Behind a servo motor's rear shield sits its encoder, and this cover protects it and carries the feedback connector. Datum: shaft axis and joint face; z runs rearward, in mm.
- Rear shield: 76.3 across its flats, corners at radius 47.7. Four posts, 69.96 across, stand 6 beyond the joint and centre the cover. M3 threads, 7.5 deep, at 45° on an 84 circle.
- A 1.5 mm rubber gasket lies in the joint and needs about a quarter of squeeze, whatever the screw torque.
- Encoder: 56 across, up to z 22; its plug reaches z 28 and its lead needs a loop behind that.
- Connector: 25 square, on a flat 38.5 above the axis, centred at x 14.5, z 28.5. Four M2.5 x 8 screws on a 19.8 square; base 2.4 thick. Its leads pass in a bush: collar 15.75 x 0.9, sleeve 13.75.
- IP64. End by z 70.
- 10,000 a year.

A closed box with bosses inside, 10,000 times a year, is a die casting. I use A380 with walls of about 3.5 mm, drafted 0.7 degrees outside and 1 degree inside. It is 48 deep, which leaves over 16 mm behind the encoder's plug for the loop of lead.

Metal has to set the gasket's squeeze, not the fitter. The rim is cut back 1.15 mm inside a 90 circle, so the four corners outside it seat on the shield and the gasket loses 23%. A 70 bore runs onto the posts with 0.04 of play.

The cover screws sit at the bottom of wells, on a seat at z 14. M3 x 20 then reaches 6 mm into the shield; from the rear face they would have to be over 50 long.

On top, a milled flat carries the connector. Ribs under its screws make the wall over 8 thick, so the threaded holes stay blind and can't leak.

CAD program (CadQuery, mm):

```python
"""Rear cover."""

from math import cos, radians, sin, tan
import cadquery as cq

BODY = 77
BODY_LENGTH = 211
CORNER_D, CORNER_BLEND = 96, 5
HOUSING_END = 135
SHIELD_END = 163
SHIELD_L = SHIELD_END - HOUSING_END
GASKET_GAP = 1.15
GASKET_SEAT_D = 90
COVER_L = BODY_LENGTH - SHIELD_END
STOCK = 0.5
BODY_DRAFT = 0.7
COVER_WALL = 3.5
INSIDE, INSIDE_DRAFT = 69, 1  # across the room in rear shield and cover
LEAD_IN = 0.5
COVER_PCD = 84
COVER_HOLE = 3.4
COVER_SINK_D = 6.3
COVER_SINK_AT = 14
SOCKET_TAP = (2.5, 2.05, 6.3, 7.2)
SOCKET_X = 14.5
SIGNAL_AT = 191.5
BASE_PITCH = 19.8
BUSH_SINK_D = 16
BUSH_SINK = 1
LEAD_WAY_D, LEAD_WAY_DEPTH, SCREW_RIB_W, SCREW_RIB_Y = 14, 6.5, 5.6, 30.4  # the leads' plugs pass the hole
QUADRANTS = ((1, 1), (-1, 1), (-1, -1), (1, -1))


def polar(radius, angle):
    return radius * cos(radians(angle)), radius * sin(radians(angle))


def lean(height, angle):
    return height * tan(radians(angle))


def circle_of(diameter, count, first=0):
    return [polar(diameter / 2, first + k * 360 / count) for k in range(count)]


COVER_PLACES = circle_of(COVER_PCD, 4, 45)
BASE_PLACES = [(sx * BASE_PITCH / 2, sy * BASE_PITCH / 2) for sy in (1, -1) for sx in (1, -1)]
SIGNAL_SEAT = (SOCKET_X, SIGNAL_AT - SHIELD_END)


def outline(corners):
    """A closed outline through corners (u, v, radius)."""
    points = [corner[:2] for corner in corners]
    sketch = cq.Sketch().polygon(points + points[:1])
    for u, v, radius in corners:
        sketch = sketch.reset().vertices(cq.selectors.NearestToPointSelector((u, v, 0))).fillet(radius)
    return sketch.reset()


def drafted(sketch, start, end, angle, tip_r):
    """A sketch drawn out from z = start to end, narrowing by a draft angle, with the far edges rounded."""
    return (
        cq.Workplane("XY", origin=(0, 0, start))
        .placeSketch(sketch)
        .extrude(end - start, taper=angle)
        .faces(">Z").edges().fillet(tip_r)
    )


def revolved(corners):
    """Half a section through the axis, from corners (radius, z), turned about Z."""
    return cq.Workplane("XZ").polyline(corners).close().revolve(360, (0, 0, 0), (0, 1, 0))


def tapped_hole(tap):
    """A blind tapped hole that runs from z = 0 toward -Z, with the drill's point."""
    thread, drill, thread_depth, drill_depth = tap
    point = drill / 2 / tan(radians(70))
    return revolved([(0, 0), (thread / 2, 0), (thread / 2, -thread_depth), (drill / 2, -thread_depth), (drill / 2, -drill_depth), (0, -drill_depth - point)])


def rear_outline(behind_housing, top):
    """The section of the rear castings, which taper together; top is stock for the connector's seat."""
    less = lean(behind_housing, BODY_DRAFT)
    top += less
    return (
        cq.Sketch()
        .push([(0, top / 2)])
        .rect(BODY - 2 * less, BODY - 2 * less + top)
        .reset()
        .circle(CORNER_D / 2 - less, mode="i")
        .reset()
        .vertices()
        .fillet(CORNER_BLEND)
        .reset()
    )


def mirrored(corners, sx, sy):
    """The corners of the first quadrant in another one, still counter-clockwise."""
    return [(sx * x, sy * y, radius) for x, y, radius in corners[::sx * sy]]


def all_round(corners):
    return [corner for signs in QUADRANTS for corner in mirrored(corners, *signs)]


def seat_plane(seat):
    """The top of the body under a connector."""
    return cq.Plane(origin=(seat[0], BODY / 2, seat[1]), xDir=(1, 0, 0), normal=(0, 1, 0))


POST_PILOT_D = 70
COVER_FLOOR = COVER_L - COVER_WALL
COVER_BOSS = COVER_PLACES[0][0] - 4.8
COVER_SEAT_CONTOUR = [
    (GASKET_SEAT_D / 2, 0), (GASKET_SEAT_D / 2, GASKET_GAP), (POST_PILOT_D / 2 + LEAD_IN, GASKET_GAP),
    (POST_PILOT_D / 2, GASKET_GAP + LEAD_IN), (POST_PILOT_D / 2, 11)]


def cover_corner(wall):
    return [(wall, COVER_BOSS, 1.9), (COVER_BOSS, COVER_BOSS, 4.8), (COVER_BOSS, wall, 1.9)]


def cover_room():
    """The room between the walls, with two ribs for the connector's screws."""
    wall, outer, inner = INSIDE / 2, SOCKET_X + BASE_PITCH / 2, SOCKET_X - BASE_PITCH / 2
    corner, half = cover_corner(wall), SCREW_RIB_W / 2
    ribs = [(COVER_BOSS, SCREW_RIB_Y, 1.6), (outer - half, SCREW_RIB_Y, 1.5), (outer - half, wall, 1.9),
            (inner + half, wall, 1.9), (inner + half, SCREW_RIB_Y, 1.5), (inner - half, SCREW_RIB_Y, 1.5), (inner - half, wall, 1.9)]
    return outline([corner[0], (COVER_BOSS, COVER_BOSS, 3.5)] + ribs + all_round(corner)[len(corner):])


def rear_cover_casting():
    casting = drafted(rear_outline(SHIELD_L - STOCK, STOCK + lean(COVER_L, BODY_DRAFT)), -STOCK, COVER_L, BODY_DRAFT, 1)
    casting = casting.cut(drafted(cover_room(), -STOCK, COVER_FLOOR, INSIDE_DRAFT, 0.6))
    # cored wells for the cover's screws
    depth = COVER_L - COVER_SINK_AT
    for x, y in COVER_PLACES:
        well = cq.Solid.makeCone(COVER_SINK_D / 2, COVER_SINK_D / 2 + lean(depth, 1), depth, cq.Vector(x, y, COVER_SINK_AT))
        casting = casting.cut(cq.Workplane(obj=well))
    return casting


above_seat = cq.Workplane("XY", origin=(0, BODY / 2, 0)).box(2 * BODY, BODY, 4 * COVER_L, centered=(True, False, True))
socket_hole = tapped_hole(SOCKET_TAP).val()

cover = (
    rear_cover_casting()
    .cut(above_seat)
    .cut(revolved([(0, -1), (CORNER_D, -1), (CORNER_D, 0), *COVER_SEAT_CONTOUR, (0, COVER_SEAT_CONTOUR[-1][1])]))
    .cut(cq.Workplane("XY").pushPoints(COVER_PLACES).circle(COVER_HOLE / 2).extrude(COVER_L))
)
cover = (
    cover.copyWorkplane(cq.Workplane(seat_plane(SIGNAL_SEAT)))
    .pushPoints([(0, 0)])
    .cboreHole(LEAD_WAY_D, BUSH_SINK_D, BUSH_SINK, LEAD_WAY_DEPTH)
)
cover = cover.cut(
    cq.Workplane(seat_plane(SIGNAL_SEAT))
    .pushPoints(BASE_PLACES)
    .eachpoint(lambda place: socket_hole.moved(place), True)
)

result = cover
```
